This panel is the front left quarter of a simulator cabin's lower body. From the floor under the machine's middle (x to the tail, y to the right, z up), its middle line runs through x/z 160/706, −400/724, −950/512, −1335/685 and −1465/1044; the side reaches about y = −842. It meets its neighbours at y = 0 and x = 160, and a rubber joint at z = 1044. The panels above are 6 mm thick, and inner faces must be flush. Two legs need x −850 to −510 clear, out to y = −310, except in the corners. A steel bracket, 400 × 90 mm and centred on x 310, y −537, comes down through the rear edge; its long side is turned 30° from x toward +y, and it narrows at 45° below z = 806. Ribs and boards are bonded inside. UL 94 V-0, 10 to 35 °C, six a year.

Six panels a year don't pay for a press tool, and laying up glass fibre costs hours on each one. Flame-retardant ABS sheet formed over a milled plug suits the number and meets V-0.

Sheet of 10 mm, drawn to about twice its area, leaves a mean wall of 5 mm. The ribs and boards bonded inside stiffen it. Since the 6 mm panels above set the inner face, this one's outer face lies 1 mm further in.

The quarter comes off its plug sideways, so the surface leans about 2° where it reaches the middle plane. Edges and openings are trimmed on a router after forming. The legs' opening is shared with the right-hand panel and has 90 mm corners, which keep cracks from starting. At the rear edge a notch follows the bracket's tapered flank with about 2.4 mm to spare, measured square to the slope, so steel never rubs on the skin.

The part in build123d (millimetres):

```python
"""Front tub left."""

import math
from functools import cache
from build123d import *
from build123d.topology import SkipClean

Z = Vector(0, 0, 1)
SIDES = (-1, 1)
FOOT_ANGLES = (0, 120, 240)
JOINT_R, JOINT_HALF, LOWER_Z = 715, 70, 115  # a pair of gimbals: distance from the middle, half its spacing, height
LEG = 820
UPPER_Z = LOWER_Z + math.sqrt(LEG**2 - (JOINT_R - math.sqrt(3) * JOINT_HALF) ** 2)
AXIS_H = 95
BLOCK_BACK = -50
PLATE_T = LOWER_Z - AXIS_H
TUBE = (80, 40, 4, 6)
PEDESTAL_FOOT = (80, 5)
PEDESTAL_HALF = 200
PEDESTAL_TAPER = 45
PEDESTAL_W = 65
PEDESTAL_T = 5
PEDESTAL_BACK = BLOCK_BACK - PLATE_T - PEDESTAL_W - PEDESTAL_T
PEDESTAL_MIDDLE = (BLOCK_BACK + PEDESTAL_BACK) / 2
PEDESTAL_KNEE = PEDESTAL_FOOT[1] + (PEDESTAL_HALF - PEDESTAL_FOOT[0]) * math.tan(math.radians(PEDESTAL_TAPER))
PEDESTAL_GAP = 4  # added to the bracket's outline in plan, all round; square to the sloping flank less is left
TWIN_XS = [s * 30 - JOINT_R - PEDESTAL_MIDDLE for s in SIDES]  # two cross members share the front bracket
FOOT_XS, SEAT_XS, BULKHEAD_X = (-950, TWIN_XS[0], -300), (134, 357), 720
RIB_T = 12
RIB_XS = [x + TUBE[1] / 2 for x in (FOOT_XS[0], SEAT_XS[0], BULKHEAD_X)]
ROUTER_R = 6  # the router's cutter, which sets the least radius of inside corners
HALF_WIDTH = 850
WIDEST_X, WIDEST_Z, SIDE_RISE_R, SIDE_PLAN_R = 370, 1280, 4500, 16000
WALL, TUB_WALL = 6, 5  # the means of 12 and 10 mm sheet drawn to twice its area; drawn even
TUB_LAYER = (WALL - TUB_WALL, WALL)  # all panels are flush on the inside
CREASE_BLEND, CREASE_RUN_OUT, CROWN_STEPS, CREASE_STEPS = 42, 1, 16, 7  # crown and crease are laid in narrow strakes
OUTLINE = [
    (600, 704, 600, 905), (250, 704, 250, 910), (-100, 712, -100, 918), (-400, 724, -390, 928),
    (-570, 648, -562, 882), (-740, 548, -735, 765), (-950, 512, -912, 698), (-1175, 560, -1087, 722),
    (-1335, 685, -1205, 832), (-1435, 865, -1238, 963), (-1465, 1080, -1228, 1085), (-1445, 1250, -1200, 1207),
    (-1365, 1410, -1128, 1348), (-1275, 1525, -1063, 1459), (-1185, 1635, -1015, 1590), (-1105, 1830, -948, 1731),
    (-1005, 2015, -872, 1862), (-865, 2135, -755, 1962), (-600, 2232, -532, 2032), (-250, 2325, -230, 2098),
    (150, 2382, 130, 2163), (550, 2372, 490, 2188), (900, 2278, 768, 2095), (1165, 2065, 996, 1903),
    (1345, 1800, 1140, 1690), (1485, 1540, 1214, 1500), (1562, 1260, 1238, 1300), (1528, 985, 1210, 1102),
    (1400, 810, 1130, 967), (1200, 720, 1006, 912), (920, 704, 838, 904),
]
BELT_Z, BELT_KNEE_X, BELT_RISE, BELT_R, BELT_W = 1050, 790, 30, 650, 12  # the black joint between tub and upper body
TUB_SEAM_W = 2
MIDDLE_GAP = 0.1
TUB_SEAM_X = RIB_XS[1] + RIB_T / 2  # the tub is parted under the door's seam
CHIN_OPENING = (340, 620, 90)
CHIN_OPENING_X = -680


def side_y(x, z, depth=0.0):
    """Half the cabin's width on its side panel, depth under the skin."""
    ring = SIDE_PLAN_R - SIDE_RISE_R + math.sqrt((SIDE_RISE_R - depth) ** 2 - (z - WIDEST_Z) ** 2)
    return math.sqrt(ring**2 - (x - WIDEST_X) ** 2) - SIDE_PLAN_R + HALF_WIDTH


def point(place, x=0.0, y=0.0, z=0.0):
    return (place * Pos(x, y, z)).position


def way(place, direction):
    return point(place, *direction) - place.position


def rounded_polygon(points, radius):
    with BuildSketch() as outline:
        with BuildLine():
            Polyline(*points, close=True)
        make_face()
        fillet(outline.vertices(), radius)
    return outline.sketch


def profile(x0, z0, x1, z1):
    """Points across the skin at one station: over the crown, then round the crease until it runs out through the side."""
    def crown(share):
        k = 0.12 * share + 0.35 * share**2 + 0.53 * share**4  # the first term is draft at the middle seam
        return Vector(x0 + (x1 - x0) * k, -share * side_y(x1, z1), z0 + (z1 - z0) * k)

    corner, last = crown(1), 1 - CREASE_BLEND / (crown(1) - crown(0.99)).length / 100
    end = corner + Vector(x1 - x0, 0, z1 - z0).normalized() * CREASE_BLEND
    blend = Edge.make_bezier(crown(last), corner, (end.X, -side_y(end.X, end.Z) - CREASE_RUN_OUT, end.Z))
    return [crown(last * (k - 0.5) / (CROWN_STEPS - 0.5)) for k in range(CROWN_STEPS)] + blend.positions([k / CREASE_STEPS for k in range(CREASE_STEPS + 1)])


def loop_through(points):
    return Edge.make_spline(list(points), periodic=True, parameters=list(range(len(points) + 1)))


def band(depth):
    """Roof, nose, belly and tail from the middle to the left side, depth under the skin."""
    rings = list(zip(*(profile(*station) for station in OUTLINE)))
    across = [Edge.make_spline(list(points)) for points in zip(*rings)]
    wires = []
    for ring in rings:
        loop = loop_through(ring)
        wires.append(Wire([loop_through([p + loop.tangent_at(p).cross(curve.tangent_at(p)).normalized() * depth for p, curve in zip(ring, across)])]))
    return Shell.make_loft(wires, ruled=True)


@cache
def body(depth):
    """The left half of the cabin as a solid, depth under the skin; it runs a little past the middle."""
    plan_axis = Axis((WIDEST_X, SIDE_PLAN_R - HALF_WIDTH, 0), Z)
    with BuildPart() as slab:
        with BuildSketch(Plane.YZ.offset(WIDEST_X), mode=Mode.PRIVATE) as section:
            with BuildLine():
                side = Spline(*[(-side_y(WIDEST_X, z, depth), z) for z in range(350, 2551, 275)])
                Polyline(side @ 1, (50, (side @ 1).Y), (50, (side @ 0).Y), side @ 0)
            make_face()
        revolve(section.sketch.rotate(plan_axis, -8), plan_axis, 16)
        split(bisect_by=Plane.XZ.offset(-10))
    with BuildPart() as half:
        add(min(slab.solid().split(band(depth), keep=Keep.ALL), key=lambda s: s.volume))
    return half.part


@cache
def shell(outer, inner):
    """The layer between two depths under the skin's face."""
    with BuildPart() as skin:
        add(body(outer))
        add(body(inner), mode=Mode.SUBTRACT)
    return skin.part


def belt_line(rise):
    """The joint between tub and upper body in the side view, moved up by rise: nose, both ends of the knee, tail."""
    a = math.radians(BELT_RISE)
    centre = Vector(BELT_KNEE_X - BELT_R * math.tan(a / 2), BELT_Z + BELT_R)
    end = centre + Vector(math.sin(a), -math.cos(a)) * (BELT_R - rise)
    return [Vector(-1700, BELT_Z + rise), Vector(centre.X, BELT_Z + rise), end, end + Vector(math.cos(a), math.sin(a)) * 900]


def by_belt(rise, side):
    """All that lies above (1) or below (-1) the belt line."""
    nose, start, end, tail = belt_line(rise)
    with BuildSketch() as zone:
        with BuildLine():
            RadiusArc(end, start, BELT_R - rise)
            Polyline(start, nose, (nose.X, BELT_Z + side * 1500), (tail.X, BELT_Z + side * 1500), tail, end)
        make_face()
    return zone.sketch


def by_seam(line, side):
    """All that lies behind (1) or ahead of (-1) a seam."""
    with BuildSketch() as zone:
        with BuildLine():
            Polyline(*line, (side * 1800, line[-1].Y), (side * 1800, line[0].Y), close=True)
        make_face()
    return zone.sketch


def panel(first, *others, gap=MIDDLE_GAP, reach=HALF_WIDTH + 50, layer=(0, WALL)):
    """The part of the left skin that lies in all the given zones of the side view."""
    with BuildPart() as piece:
        with BuildSketch(Plane.XZ.offset(gap)):
            add(first)
            for zone in others:
                add(zone, mode=Mode.INTERSECT)
        extrude(amount=reach)
        add(shell(*layer), mode=Mode.INTERSECT)
    return piece.part


def tub_seam(side):
    return by_seam([Vector(TUB_SEAM_X + side * TUB_SEAM_W / 2, z) for z in (400, 1800)], side)


def chin_opening():
    with BuildSketch() as opening:
        with Locations((CHIN_OPENING_X, 0)):
            RectangleRounded(*CHIN_OPENING)
    return opening.sketch


def pad_opening():
    """Follows the left bracket where its tapered flanks pass the belly, and the knee of the front one."""
    head, (foot, low), taper = HEADS[2], PEDESTAL_FOOT, math.radians(PEDESTAL_TAPER)
    face, back = BLOCK_BACK + PEDESTAL_GAP, PEDESTAL_BACK - PEDESTAL_GAP

    def to_belly(start, along):
        line = Axis(point(head, *start), way(head, along))
        return min((spot - line.position).length for spot, _ in body(WALL).find_intersection_points(line))

    def beside_flank(s, z):
        reach = foot + to_belly((s * foot, low, z), (s * math.cos(taper), math.sin(taper), 0)) * math.cos(taper)
        return s * (min(reach, PEDESTAL_HALF) + PEDESTAL_GAP), z

    knee = (-PEDESTAL_HALF - PEDESTAL_GAP, face - to_belly((-PEDESTAL_HALF, PEDESTAL_KNEE, face), -Z))
    corners = [beside_flank(-1, face), beside_flank(1, face), beside_flank(1, back), beside_flank(-1, back), knee]
    return rounded_polygon([tuple(point(head, x, 0, z))[:2] for x, z in corners], ROUTER_R + 0.5)


@cache
def make_front_tub_left():
    with BuildPart() as tub:
        add(panel(by_belt(-BELT_W / 2, -1), tub_seam(-1), layer=TUB_LAYER))
        with SkipClean():
            extrude(chin_opening() + pad_opening(), BELT_Z, dir=Z, mode=Mode.SUBTRACT, clean=False)
    return tub.part


FLANKS = [Rot(0, 0, a + 60) for a in FOOT_ANGLES]  # the three sides of the base; x points outward
HEADS = [flank * Pos(JOINT_R, 0, UPPER_Z) * Plane.YZ.location for flank in FLANKS]

result = make_front_tub_left()
```
